A switch must read a piston's magnet through a round cylinder tube of 70 mm outside diameter, and the only thing to fix it to is a tie rod. From the tube's centre the 8 mm rod runs 30 mm to the side and 30 mm up. The switch, with a thin spatter shield under it, has a base of 33 x 15 mm and two M3 threads 20 mm apart; it should face the tube from the side, 19 mm above the centre. The tie rods are already tight when it is fitted, it has to be moved along later for other sheet thicknesses, and it mustn't swing round the rod. Quantity: 300 a year.

The piece hooks onto the rod from the side, so the tie rods stay tight. An 8.1 mm seat is open toward the tube, and a lip remains under the rod. An M3 set screw, tilted 25 degrees from the vertical, presses the rod into the closed side of the seat. Loosening it frees the saddle to slide. A 4 mm spot face lets the tilted drill start square.

A tongue, just under 4 mm thick, reaches over the tube with about 0.2 mm to spare at its tip. It stops the switch from swinging outward round the rod; the wall's lower end, close to the tube, stops it the other way.

The switch sits on a wall 4 mm thick, whose inner face is 34 mm from the centre. At the wall's lower end the tube is 33.2 mm out, so the switch could hardly be closer. The screws are countersunk from inside.

At 33 mm it is as long as the switch. It is milled from 6061, which leaves the magnet's field alone.

The model, in build123d:

```python
"""Rod saddle. Hooks onto a tie rod from the side, its tongue over the tube; the set screw shuts the hook."""

import math
from build123d import *

CLEAR = {3: 3.4, 4: 4.5, 5: 5.5, 8: 8.5}
TIE_SQUARE = 60
TIE_D = 8


def polar(r, angle):
    return r * math.cos(math.radians(angle)), r * math.sin(math.radians(angle))


SWITCH_L = 33
SWITCH_SCREWS = (-10, 10)
SINK_D = 6.72
SADDLE_TOP, SADDLE_TIP, SADDLE_FACE, SADDLE_R, TUBE_SWITCH_Y = 38, -9, -38, 5, 19
SADDLE_WALL = 4
SADDLE_FOOT = 11
SADDLE_UNDER = 24
SADDLE_LIP = -26.5
SADDLE_SCREW = 3
SADDLE_ANGLE = 65
SADDLE_SPOT_D, SADDLE_SPOT_AT = 4, 7.8  # the spot face on which the set screw's hole starts square, and its distance from the rod's axis
SADDLE_ROD, SADDLE_BORE = (-TIE_SQUARE / 2, TIE_SQUARE / 2), TIE_D + 0.1
SADDLE_JAW = SADDLE_ROD[1] + SADDLE_BORE / 2
SADDLE_OUTLINE = [(SADDLE_TIP, SADDLE_TOP, 1), (SADDLE_FACE, SADDLE_TOP, SADDLE_R), (SADDLE_FACE, SADDLE_FOOT, 0), (SADDLE_FACE + SADDLE_WALL, SADDLE_FOOT, 0), (SADDLE_FACE + SADDLE_WALL, SADDLE_UNDER, 0),
                  (SADDLE_LIP, SADDLE_UNDER, 0), (SADDLE_LIP, SADDLE_JAW, 0), (SADDLE_TIP, SADDLE_JAW, 0)]
DOWN = (Align.CENTER, Align.CENTER, Align.MAX)


def rounded(corners, plane=Plane.XY):
    """A sketch through (x, y, corner radius)."""
    with BuildSketch() as outline:
        Polygon(*(c[:2] for c in corners), align=None)
        for r in sorted({c[2] for c in corners} - {0}):
            fillet([v for v in outline.vertices() if any(c[2] == r and math.dist(c[:2], (v.X, v.Y)) < 1e-6 for c in corners)], r)
    return plane * outline.sketch


def drilled(plane, places, d, depth):
    """Holes into the face that the plane lies on; its z points out of the piece."""
    with Locations(plane), Locations(*places):
        Cylinder(d / 2, depth, align=DOWN, mode=Mode.SUBTRACT)


def countersunk(plane, places, depth):
    with Locations(plane), Locations(*places):
        Cone(0, SINK_D / 2, SINK_D / 2, align=DOWN, mode=Mode.SUBTRACT)
    drilled(plane, places, CLEAR[3], depth)


def end(z, way=1):
    """The plane of a front (-1) or rear (1) face."""
    return Plane((0, 0, z), (1, 0, 0), (0, 0, way))


def side(angle, distance, centre=(0, 0)):
    """The plane of a face at that angle round the centre line; its x runs along the piece's z."""
    return Plane(Vector(centre) + Vector(polar(distance, angle)), (0, 0, 1), (*polar(1, angle), 0))


spot = side(SADDLE_ANGLE, SADDLE_SPOT_AT, SADDLE_ROD)
with BuildPart() as saddle:
    extrude(rounded(SADDLE_OUTLINE), SWITCH_L)
    drilled(end(SWITCH_L), [SADDLE_ROD], SADDLE_BORE, SWITCH_L)
    with Locations(SADDLE_ROD):
        Box(SADDLE_BORE, SADDLE_BORE, SWITCH_L, align=(Align.MIN, Align.CENTER, Align.MIN), mode=Mode.SUBTRACT)
    countersunk(side(0, SADDLE_FACE + SADDLE_WALL), [(SWITCH_L / 2 + z, -TUBE_SWITCH_Y) for z in SWITCH_SCREWS], SADDLE_WALL)
    with BuildSketch(spot), Locations((SWITCH_L / 2, 0)):
        Circle(SADDLE_SPOT_D / 2)
    extrude(amount=SADDLE_SPOT_D, mode=Mode.SUBTRACT)
    drilled(spot, [(SWITCH_L / 2, 0)], SADDLE_SCREW, SADDLE_SPOT_AT)

result = saddle.part
```
